Each ankle of a walking robot pitches on two short pins, one from each side, that join the shin's fork to a steel cross between its cheeks. All distances are from the ankle's middle.

- Cross: a 10 mm bore from each side; its faces are at 15 mm.
- Another pin, 10 mm thick, runs through the cross's middle at right angles and must stay free.
- Fork cheeks: from 15.3 to 24 mm, each with a wrapped plain bush from 16.3 to 22.3 mm, whose bore is 9.99 to 10.06 mm once it is pressed in.
- The pin turns with the cross and must limit the fork's side play.
- Load across each pin: 2.6 kN, half of the laden body's weight plus both ankle actuators at peak.
- It stays in sight, near the floor.
- 80 a year.

A headed pin does the whole job: its shank holds in the cross and runs in the bush, and its head keeps the fork in place. It is turned from 303 stainless bar, which needs no paint so close to the floor.

The shank is 9.98 mm thick all along, with a 0.5 mm lead-in. At 10.03 mm it would press into a 10 mm bore, but in the bush it could be 0.04 mm too large and jam. Its far end has to go in through the bush too, so a thinner part under the head wouldn't do. 9.98 mm leaves at least 0.01 mm of play. It would be loose in a 10 mm bore, so the cross's designer is asked to ream the cross's bores to 9.95 mm instead, which makes a press fit of 0.03 mm. The shank is 18.6 mm long, so its end stops 0.5 mm short of the crossing pin and 9.5 mm sit in the cross. The 18 × 4 mm head stands 0.1 mm off the fork. No puller gets under it, and the pin's far end can't be reached, so the pin is drawn out by an M6 thread, 9 mm deep, in the middle of the head's face when a bush is worn.

The load acts at the bush's middle, 4.3 mm outside the cross. That bends the pin with 11 N m, or 115 MPa (122 MPa should the thread's 5 mm drill reach as far as the cross), and presses 2,600 / (10 × 6) = 43 MPa on the bush.

The model, in CadQuery:

```python
"""Ankle pin. The head's underside lies on z = 0, 24.1 mm from the ankle's middle; the shank points to -z, toward that middle."""

import cadquery as cq

PIN_PLAY = 0.02  # the whole shank has to pass through the bush
LEAD_IN = 0.5
PITCH = {6: 1}
ANKLE_FORK = (15.3, 24)
ANKLE_PIN = 10
ANKLE_HEAD = (18, 4)


def tapped(body, m, depth):
    """Blind threads, drilled three pitches deeper."""
    return (
        body.faces(">Z").workplane(origin=(0, 0, 0))
        .hole(m, depth)
        .faces(">Z").workplane(origin=(0, 0, 0))
        .hole(m - PITCH[m], depth + 3 * PITCH[m])
    )


def make_ankle_pin():
    (head_d, head_t), shank, length = ANKLE_HEAD, (ANKLE_PIN - PIN_PLAY) / 2, ANKLE_FORK[1] - ANKLE_PIN / 2 - 0.4
    head = cq.Workplane("XY").circle(head_d / 2).extrude(head_t).faces(">Z").edges().chamfer(1)
    pin = head.union(cq.Workplane("XY").circle(shank).extrude(-length).faces("<Z").edges().chamfer(LEAD_IN))
    return tapped(pin, 6, 9)  # a puller screws in here


result = make_ankle_pin()
```
